- Outermost of three concentric shafts in a robot's forearm; it drives the wrist's roll reducer.
- Datum: its rear end, at 0. A bearing that turns with the next shaft ends at -1.
- Seats along it: driven gear, bore 49.98, from 0 to 27; bearing 50 × 80 × 16 at 27–43; shaft seal for 56 at 44–52; second seal at 685.5–693.5; second bearing at 695–711; reducer's sun gear, bore 49.98, hub 59 across, at 711–751.
- The bearings need a shoulder of at least 56.
- Inside it turns another shaft, 36 across, reduced to 32 at the front. A seal 32 × 45 × 7 between the two sits at 743–750.
- Torque 84 N m at peak, reversing, up to 1,430 rpm, in grease.
- 1,500 needed a year.

A shaft 751 mm long with a long bore is best started as drawn C45 tube, since drilling it would be slow. The middle stays as drawn at 57 mm, with a 39 mm bore that leaves 1.5 mm all round the inner shaft. Only the ends are turned. The seal tracks pass their lips at up to 4.2 m/s, too fast for soft C45, so they are induction-hardened to 55 HRC. Then the bearing seats and seal tracks are ground.

The 56 mm seal tracks also serve as the bearings' shoulders. A seal's lip would catch on so steep a step, so a tapered sleeve on the shaft's end leads it over when the seal is fitted. The front mouth is bored to 45 mm for the seal between the shafts.

Torque is no problem: 84 N m on the 50 mm ends is 5 MPa. The thin place is under the keyways, where 1.5 mm of wall is left. The gears are therefore shrunk on and the fit carries the torque. Seats of 50.01 mm in bores of 49.98 mm give 0.03 mm of interference. The sun gear's thin hub then grips with 12 MPa; over the 32 mm behind the seal's bore, less the keyway, that holds about 170 N m at a friction of 0.12, twice the peak. The keys are of the low form, 14 × 6 × 25 mm.

The part in CadQuery (millimetres):

```python
"""J4 shaft, along z. Its rear end, the brief's 0, lies at z = 218."""

import cadquery as cq

SNUG = 0.01  # goes on the seats of ball bearings and gears
LEAD = 0.5  # lead-in on each edge that stands out
KEY_WIDE, KEY_HIGH, KEY_LENGTH, KEY_SUNK = 14, 6, 25, 4
SHAFT_D = 50
FOREARM_SEAL, TUBE_SEAL = (56, 70, 8), (32, 45, 7)  # DIN 3760: round the J4 tube at each end, and between the J4 and J5 tubes
TUBE_START, TUBE_END = 218, 969
TUBE_SEAL_X = TUBE_END - TUBE_SEAL[2] - 1
SHAFT_KEYS = (232, 945)

journal_r = (SHAFT_D + SNUG) / 2
seal_r = FOREARM_SEAL[0] / 2
tube_r = 57 / 2
bore_r = 39 / 2
mouth_r = TUBE_SEAL[1] / 2

# (r, z)
outside = [
    (journal_r - LEAD, TUBE_START),
    (journal_r, TUBE_START + LEAD),
    (journal_r, 261),
    (seal_r - LEAD, 261),
    (seal_r, 261 + LEAD),
    (seal_r, 278),
    (tube_r, 278),
    (tube_r, 896),
    (seal_r, 896),
    (seal_r, 913 - LEAD),
    (seal_r - LEAD, 913),
    (journal_r, 913),
    (journal_r, TUBE_END - LEAD),
    (journal_r - LEAD, TUBE_END),
]
bore = [
    (mouth_r + LEAD, TUBE_END),
    (mouth_r, TUBE_END - LEAD),
    (mouth_r, TUBE_SEAL_X),
    (bore_r + LEAD, TUBE_SEAL_X),
    (bore_r, TUBE_SEAL_X - LEAD),
    (bore_r, TUBE_START),
]
shaft = cq.Workplane("XZ").polyline(outside + bore).close().revolve(360, (0, 0), (0, 1))

# The seats of the parallel keys, on the +x side
keys = (
    cq.Workplane("YZ", origin=(SHAFT_D / 2 - KEY_SUNK, 0, 0))
    .pushPoints([(0, z) for z in SHAFT_KEYS])
    .slot2D(KEY_LENGTH, KEY_WIDE, 90)
    .extrude(KEY_HIGH)
)

result = shaft.cut(keys)
```
